Please design the plate that closes the top of a quadcopter's body and carries its battery. Datum: body centre, x left, y aft, z = 0 at the plate's underside.

It lands on eight 6 mm posts tapped M3, at (±15.7, −85.5), (±12, ±36) and (±9.5, 98). Soft sleeves about 9 mm across surround the posts at y = ±36 and 98, and the plate holds them down. Two upright camera plates, 2.5 mm thick and centred at x = ±10.75, end in tabs 2 mm high from y = −86.5 to −80. Ahead of y = −94.5 their noses rise just as high, so this plate must stop short of them. The plate is lowered onto all of these at once. A rubber pad 23 mm wide is bonded on top from y = −27 to 32; the pack on it presses with 27 N at 3 g, and its straps go round the plate. Battery leads rise near y = 52, and their 16.3 × 8.8 mm plug is fed through from below. The video antenna's 2 mm lead rises on the centre line near y = 103 and is in place before the plate.

At full thrust each of four arms, clamped below the posts at y = ±36, brings 6.7 N m into the body, part of it into this plate. Outdoor use, lowest sheet cost, 10,000 a year.

Sheet cost decides for phenolic laminate, 2 mm thick and routed. The outline is about 200 mm long, to span the posts, and narrows to 27 mm beside the battery pad, where the straps go round.

The rear window runs from about y = 41 to 77 and is widest near the front. The plug passes with its long side fore and aft.

The tab slots are 2.8 mm wide and 0.3 mm longer than the tabs. Their corners are relieved with 1.6 mm holes, since a round cutter leaves no square corner. A 0.5 mm lead-in underneath helps the plate find both tabs. The 3.2 mm screw holes have their lead-in on top, where the screws enter. There is also a long slot near the nose, and a 7.9 mm hole between two tie slots at the tail.

The two front corners reach y = −94.2, which leaves a gap of 0.3 mm to the camera plates' noses. Their points in the outline lie at y = −94.55, before rounding; with points at y = −95 the rounded corners would reach y = −94.56 and overlap the noses by 0.06 mm.

The weak spot is bending from the arms: I estimate that this plate cracks before all four reach full thrust. That needs a load test, or a stronger sheet in the same outline; one that is only stiffer would draw more of the bending into itself.

The model, in CadQuery:

```python
"""Top plate."""

import cadquery as cq

CORNERS = {"front left": (1, -1), "rear left": (1, 1), "rear right": (-1, 1), "front right": (-1, -1)}
TOP_T = 2
CHEEK_T = 2.5
M3_CLEAR = 3.2
LEAD_IN, SLOT_LEAD_IN = 0.3, 0.5
RELIEF_D = 1.6  # frees the corners of tabs and their slots
NOSE_POST, MID_POST, TAIL_POST = (15.7, -85.5), (12, 36), (9.5, 98)


def pair(x, y):
    return [(x, y), (-x, y)]


def four(x, y, about=0):
    return [(sx * x, about + sy * y) for sx, sy in CORNERS.values()]


POSTS = pair(*NOSE_POST) + four(*MID_POST) + pair(*TAIL_POST)
# Once rounded, the front corners stop 0.3 short of the camera plates' noses.
TOP_EDGE = [(0, -85.5, 8), (7, -88, 6), (10, -94.55, 1.5), (17.5, -92, 6), (21.2, -84.5, 6), (15.7, -78, 3), (15.5, -45, 6), (16.6, -41.5, 6),
            (16.4, -33.5, 4), (13.5, -29.5, 4), (13.5, 25, 8), (16.5, 32, 8), (17, 39, 10), (11.4, 84, 3), (16.2, 89, 2), (13, 104.5, 2),
            (7.5, 106.5, 1.5), (5.5, 96.5, 2), (0, 93.5, 4)]
TOP_SLOT = [(0, -79.5, 1.5), (3.8, -74.5, 2), (3.8, -49.5, 2), (0, -44.5, 1.5)]
TOP_WINDOW = [(0, 40.5, 2), (9.3, 48, 2), (4, 73.5, 2), (0, 77.5, 2)]
TOP_PORT_D, TOP_PORT_Y, TOP_TIE_X, TOP_TIE_SLOT = 7.9, 85.5, 6.5, (4, 2.1)
CAMERA_W = 19  # micro camera bay
CHEEK_X = (CAMERA_W + CHEEK_T) / 2
HEAD_TAB = (-86.5, -80)
TAB_PLAY = 0.3


def outline(corners):
    """A face through (x, y, corner radius)."""
    points = [(x, y) for x, y, _ in corners]
    shape = cq.Sketch().polygon(points + points[:1])
    for x, y, r in corners:
        shape = shape.reset().vertices(cq.selectors.NearestToPointSelector((x, y, 0))).fillet(r)
    return shape.reset()


def both_sides(half):
    return outline(half + [(-x, y, r) for x, y, r in reversed(half) if x])


def tab_slots(tabs):
    """Centre and length of the slots that take the camera plates' tabs."""
    return [(at, b - a + TAB_PLAY) for a, b in tabs for at in pair(CHEEK_X, (a + b) / 2)]


def slot_corners(tabs):
    return [(x + dx, y) for (x, middle), length in tab_slots(tabs) for dx, y in four((CHEEK_T + TAB_PLAY) / 2, length / 2, middle)]


def slot_mouth(at, length):
    """The lead-in of a tab slot, in the underside of the plate."""
    width, grow = CHEEK_T + TAB_PLAY, 2 * SLOT_LEAD_IN
    return (
        cq.Workplane("XY", origin=(*at, 0))
        .rect(width + grow, length + grow)
        .workplane(offset=SLOT_LEAD_IN)
        .rect(width, length)
        .loft()
    )


plate = (
    cq.Workplane("XY")
    .placeSketch(both_sides(TOP_EDGE))
    .extrude(TOP_T)
    .cut(cq.Workplane("XY").placeSketch(both_sides(TOP_SLOT)).extrude(TOP_T))
    .cut(cq.Workplane("XY").placeSketch(both_sides(TOP_WINDOW)).extrude(TOP_T))  # passes the battery leads
)

for at, length in tab_slots([HEAD_TAB]):
    slot = cq.Workplane("XY", origin=(*at, 0)).rect(CHEEK_T + TAB_PLAY, length).extrude(TOP_T)
    plate = plate.cut(slot).cut(slot_mouth(at, length))

plate = (
    plate.faces(">Z")
    .workplane(origin=(0, 0, 0))
    .pushPoints([(0, TOP_PORT_Y)])
    .hole(TOP_PORT_D)
    .pushPoints(pair(TOP_TIE_X, TOP_PORT_Y))
    .slot2D(*TOP_TIE_SLOT, 90)
    .cutThruAll()
    .pushPoints(slot_corners([HEAD_TAB]))
    .hole(RELIEF_D)
    # M3 clearance holes, with a lead-in where the bolt enters
    .pushPoints(POSTS)
    .cskHole(M3_CLEAR, M3_CLEAR + 2 * LEAD_IN, 90)
)

result = plate
```
